Design the right-hand lever of an interior door handle: hand-shaped, satin, 100,000 a year. Heights z are from the door.

- Spindle: 8 mm square, 110 mm long, each end turned to a 45° cone with a Ø6 tip, shared with an opposite lever on 35 to 44 mm doors. An M5 x 6 set screw from above seats in its 26 mm end groove. The pair must close to 24 mm for packing.
- Bush: bore Ø16.2 from z 8.9, Ø20.2 thrust face at z 13.7.
- DIN 471 16 x 1 circlip, underside at z 1.6.
- Stop plate, z 3.1 to 5.1: four 3 mm tabs reaching in to r 5.7.
- Spring, z 5.1 to 8.9: 1.1 mm wire end entering from above to r 5.7.
- A Ø20.6 ring must slide up the neck and 2.5 mm aside; a Ø33.6 cover must pass over the grip.

Loads: 300 N pull 50 mm out, 20 N m torque. Limits: 130 mm long, 70 mm off the door, 35 mm finger room. Our castings are sound to 6 mm. Any opening underneath gets a matching bonded cap.

Grip, neck and spigot are one zinc die casting; only the spigot, collar face, groove and tapped hole are machined.

The 6 mm limit shapes the grip. Solid, it would be 12 to 14 mm thick, so it is cored from underneath. A rebate takes a 2 mm cap on four pairs of 0.1 mm pads, with 0.3 mm of play at each end for casting scatter. The grip reaches 118 mm, and its middle plane at z 51 leaves about 40 mm for fingers.

The socket tapers from 8.1 mm at z 42.5 to about 8.5 mm at the mouth, so its core draws. With the pair closed to 24 mm, the spindle reaches z 43 in each lever: its coned tips run 0.5 mm past the socket into the Ø7.6 core beyond. The set screw at z 18.3 takes up the slack, and on a 44 mm door it still bites with the spindle pushed home in the other lever.

Four 3.2 mm keyways stop at r 5.5, leaving about 1.2 mm over the socket. The upper one runs on as a 1.4 mm slot for the spring. A 19.4 mm collar and a 15.6 mm waist let the ring move aside.

The model, in CadQuery:

```python
"""Right lever."""

import cadquery as cq
from math import cos, radians, sin, sqrt, tan

DRAFT = 1.5
LEAD_IN = 0.3  # chamfers of spigot, socket and bush
PLATING = 0.04  # what copper and nickel add to a diameter, or take from a gap between two plated faces
COVER_D, COVER_H = 54, 13
FLANGE_T = 0.7
COLLAR_D, COLLAR_Z, SHOULDER_Z, SHOULDER_R = 19.4, COVER_H + FLANGE_T, 23.5, 1.8
WAIST_D, FLARE_Z = 15.6, 31
STEP_D, STEP_Z, STEP = 19.4, 43.5, 0.4
NECK_Z = 46.5  # where the neck ends inside the grip
SCREW_D = 5
SCREW_Z = 18.3
SPIGOT_D, SPIGOT_END = 16, 0.4  # it ends clear of the door, whatever the spindle's hole
GROOVE_D, GROOVE_W, GROOVE_LAND = 15.2, 1.1, 1.2  # for a DIN 471 16 x 1 circlip
KEY_W, KEY_R = 3.2, 5.5  # four keyways drive the stop plate's tabs; the wall of the socket stays closed under them
SOCKET, SOCKET_Z, SOCKET_DRAFT = 8.1, 42.5, 0.3  # for the 8 mm spindle: pushed home, it ends 4.4 past the other set screw's axis on a 44 mm door
CORE_D, CORE_Z = 7.6, 45.5  # cores the head out beyond the socket
GRIP_Z = 51
GRIP = [(-11.5, -0.5, 11.5, 6.5, 3.4), (0, 0, 11.5, 7, 3.4), (12, 1.5, 10.5, 7, 3.3), (26, 2.5, 9, 6.5, 3.2), (41, 1, 7.5, 7, 3),
        (60, -3.5, 6.5, 8.5, 2.8), (80, -8.5, 6.5, 10.5, 2.5), (100, -11, 6, 10, 2.5), (118, -9.5, 6, 5, 2.5)]
GRIP_ENDS = (11.5, 6)  # lengths over which nose and tip round off
DISH = [(-7, -0.5, 7, 3, 2), (0, 0, 7, 3, 2), (14, 2.5, 5.5, 2.5, 2), (28, 3, 3.5, 2, 2), (40, 1, 2, 1.5, 2), (51.5, -1.5, 1, 1, 2)]
DISH_ENDS = (7, 1.2)
RIM_W, RIM_H = 0.7, 0.35
HOLLOW = [(-7.5, -14, 22, 3, 2.3), (10, -11.5, 20.5, 3, 2.3), (26, -8.5, 16.5, 3, 2.4), (41, -8.5, 14, 3.5, 2.6),
          (60, -11.5, 11, 5, 2.8), (80, -16.5, 11, 7, 2.8), (100, -19, 10.5, 6.5, 2.8), (113, -18, 10.5, 3.5, 2.8)]
HOLLOW_ENDS, HOLLOW_Z = (4, 5), 50.5
CAP_T, CAP_LEDGE, GLUE = 2, 0.8, 0.1  # the cap lies in a rebate, into which the fingers press it
CAP_END_PLAY = 0.3  # at each end, after plating: cap and rebate are both as cast, and each may be 0.25 off in length
PAD_L, PAD_PITCH, PADS = 3, 33, 4  # pairs of pads on the rebate's ledge, as high as the glue is thick, seat the cap flush
CLIP_T = 1
WASHER_H = 0.5
PLATE_T = 2
TAB_W = 3
TAB_R = 5.7
CLIP_Z = SPIGOT_END + GROOVE_LAND
PLATE_Z = CLIP_Z + CLIP_T + WASHER_H
LEDGE_Z = PLATE_Z + PLATE_T
WIRE_W = 3.5
TANG = 1.3
WIRE_SLOT = 1.4  # for the tang, the spring's inner end
ROOM_Z = LEDGE_Z + WIRE_W + 0.3
SPINDLE_R = 0.5


def curve(rows, column):
    """One column of the rows as a smooth function of x."""
    spline = cq.Edge.makeSpline([cq.Vector(row[0], row[column], 0) for row in rows], parameters=[row[0] for row in rows])
    return lambda x: spline.positionAt(x, mode="parameter").y


def section(x, y, z, high, deep, n):
    """A rounded outline across X, centred on y and z, with its seam underneath."""
    turns = [radians(15 * k - 90) for k in range(24)]
    spokes = [(a, (abs(sin(a)) ** n + abs(cos(a)) ** n) ** (-1 / n)) for a in turns]
    points = [cq.Vector(x, y + high * r * sin(a), z + deep * r * cos(a)) for a, r in spokes]
    return cq.Wire.assembleEdges([cq.Edge.makeSpline(points, periodic=True, parameters=list(range(25)))])


def body(rows, ends, level, grow=0.0):
    """A smooth solid through the rows, centred on z = level(x), rounded off at both ends and larger all round by grow."""
    y, high, deep, full = (curve(rows, column) for column in (1, 2, 3, 4))
    first, last = rows[0][0] + ends[0], rows[-1][0] - ends[1]
    closing = [cos(radians(a)) for a in (3, 8, 16, 27, 40, 55, 72)]
    middle = [first + (last - first) * (k / 22 - sin(radians(360 * k / 22)) / 10) for k in range(23)]
    nose = [(first - (ends[0] + grow) * s, s) for s in closing]
    tip = [(last + (ends[1] + grow) * s, s) for s in closing[::-1]]
    sections = []
    for x, s in [*nose, *((x, 0) for x in middle), *tip]:
        n = full(x)
        sections.append(section(x, y(x), level(x), (high(x) + grow) * sqrt(1 - s * s), (deep(x) + grow) * (1 - s ** n) ** (1 / n), n))
    return cq.Workplane(obj=cq.Solid.makeLoft(sections))


wave = body(GRIP, GRIP_ENDS, lambda x: GRIP_Z)


def make_hollow():
    return body(HOLLOW, HOLLOW_ENDS, lambda x: HOLLOW_Z)


def make_rebate(play=0.0, longer=0.0):
    """The room that the cap takes in the grip's underside, with upright walls, running on downward; with play all round, and longer at each end."""
    first, last = HOLLOW[0][0], HOLLOW[-1][0]
    rows = [(x + longer * (2 * x - first - last) / (last - first), y, 3 * high, deep, n) for x, y, high, deep, n in HOLLOW]
    walls = body(rows, HOLLOW_ENDS, lambda x: HOLLOW_Z, CAP_LEDGE + play)
    room = walls.cut(wave.translate((0, CAP_T + play, 0))).solids("<Y").val()
    return cq.Workplane(obj=room)


def make_pads():
    """Slices across the grip that reach down to the plated cap's back. The hollow leaves two pads of each."""
    return (
        cq.Workplane("XY", origin=(0, 0, GRIP_Z))
        .pushPoints([(k * PAD_PITCH, 0) for k in range(PADS)])
        .box(PAD_L, COVER_D, COVER_D)
        .intersect(wave.translate((0, CAP_T + PLATING, 0)))
    )


def make_grip():
    """The wave, with the raised rim and the recess in its front and the hollow underneath."""
    deep = curve(GRIP, 3)
    rim = body([(x, y, high, 7, n) for x, y, high, _, n in DISH], DISH_ENDS, lambda x: GRIP_Z + deep(x) - 0.8, RIM_W)
    return (
        wave
        .union(wave.translate((0, 0, RIM_H)).intersect(rim))
        .cut(body(DISH, DISH_ENDS, lambda x: GRIP_Z + deep(x) + RIM_H + 0.1))
        .cut(make_rebate(GLUE + PLATING, CAP_END_PLAY - GLUE).cut(make_pads()))
        .cut(make_hollow())
    )


def flared_block(length, width, radius, top, drop, draft, x=0.0):
    """A block with rounded corners, centred on x, that widens by the draft on its way down from top."""
    out = drop * tan(radians(draft))
    foot = cq.Sketch().rect(length + 2 * out, width + 2 * out).vertices().fillet(radius + out)
    head = cq.Sketch().rect(length, width).vertices().fillet(radius)
    return (
        cq.Workplane("XY", origin=(x, 0, top - drop))
        .placeSketch(foot, head.moved(cq.Location(cq.Vector(0, 0, drop))))
        .loft()
    )


def make_socket():
    """The square socket with its lead-in, the core beyond it, and the keyways round the spigot's end."""
    mouth = SOCKET + 2 * (SOCKET_Z - SPIGOT_END) * tan(radians(SOCKET_DRAFT))
    flare, out = TAB_R + TANG, SPIGOT_D / 2 + 1
    core = (
        cq.Workplane("XY", origin=(0, 0, SOCKET_Z))
        .circle(CORE_D / 2)
        .extrude(CORE_Z - SOCKET_Z, taper=DRAFT)
        .faces(">Z").edges().fillet(0.5)
    )
    lead_in = flared_block(mouth - 2 * LEAD_IN, mouth - 2 * LEAD_IN, SPINDLE_R, SPIGOT_END + 2 * LEAD_IN, 3 * LEAD_IN, 45)
    socket = (
        flared_block(SOCKET, SOCKET, SPINDLE_R, SOCKET_Z, SOCKET_Z - SPIGOT_END + 1, SOCKET_DRAFT)
        .union(core)
        .union(lead_in)
    )
    keyway = flared_block(out - KEY_R, KEY_W, 0.4, LEDGE_Z + 0.1, LEDGE_Z + 1, SOCKET_DRAFT, x=(KEY_R + out) / 2)
    for k in range(4):
        socket = socket.union(keyway.rotate((0, 0, 0), (0, 0, 1), 90 * k))
    # the upper one runs on as the slot of the spring's tang, flared for its bend
    side = [(WIRE_SLOT / 2, KEY_R + 0.1), (WIRE_SLOT / 2, flare), (TAB_W / 2, flare + (TAB_W - WIRE_SLOT) / 2), (TAB_W / 2, out - 0.5)]
    slot = (
        cq.Workplane("XY", origin=(0, 0, LEDGE_Z))
        .polyline([*side, *((-x, y) for x, y in side[::-1])])
        .close()
        .extrude(ROOM_Z - LEDGE_Z)
    )
    return socket.union(slot)


def make_casting():
    """The right lever before its groove and tapped hole, with spigot and collar face drawn at finished size, without stock for machining."""
    spigot, waist = SPIGOT_D / 2, WAIST_D / 2
    neck = (
        cq.Workplane("XZ")
        .moveTo(0, SPIGOT_END)
        .lineTo(spigot - LEAD_IN, SPIGOT_END)
        .lineTo(spigot, SPIGOT_END + LEAD_IN)
        .lineTo(spigot, COLLAR_Z)
        .lineTo(COLLAR_D / 2, COLLAR_Z)
        .lineTo(COLLAR_D / 2, SHOULDER_Z - SHOULDER_R)
        .tangentArcPoint((COLLAR_D / 2 - SHOULDER_R, SHOULDER_Z), relative=False)
        .lineTo(waist, SHOULDER_Z)
        .lineTo(waist, FLARE_Z)
        .tangentArcPoint((STEP_D / 2 - STEP, STEP_Z), relative=False)
        .lineTo(STEP_D / 2, STEP_Z)
        .lineTo(STEP_D / 2, NECK_Z)
        .lineTo(0, NECK_Z)
        .close()
        .revolve(360, (0, 0, 0), (0, 1, 0))
        .rotate((0, 0, 0), (0, 0, 1), -90)
    )
    return neck.union(make_grip()).cut(make_socket())


def make_right_lever():
    # circlip groove, and the tapped hole of the set screw
    groove = cq.Workplane("XY", origin=(0, 0, CLIP_Z)).circle(SPIGOT_D).circle(GROOVE_D / 2).extrude(GROOVE_W)
    screw = cq.Workplane("XZ").center(0, SCREW_Z).circle(SCREW_D / 2).extrude(-COLLAR_D)
    return make_casting().cut(groove).cut(screw)


result = make_right_lever()
```
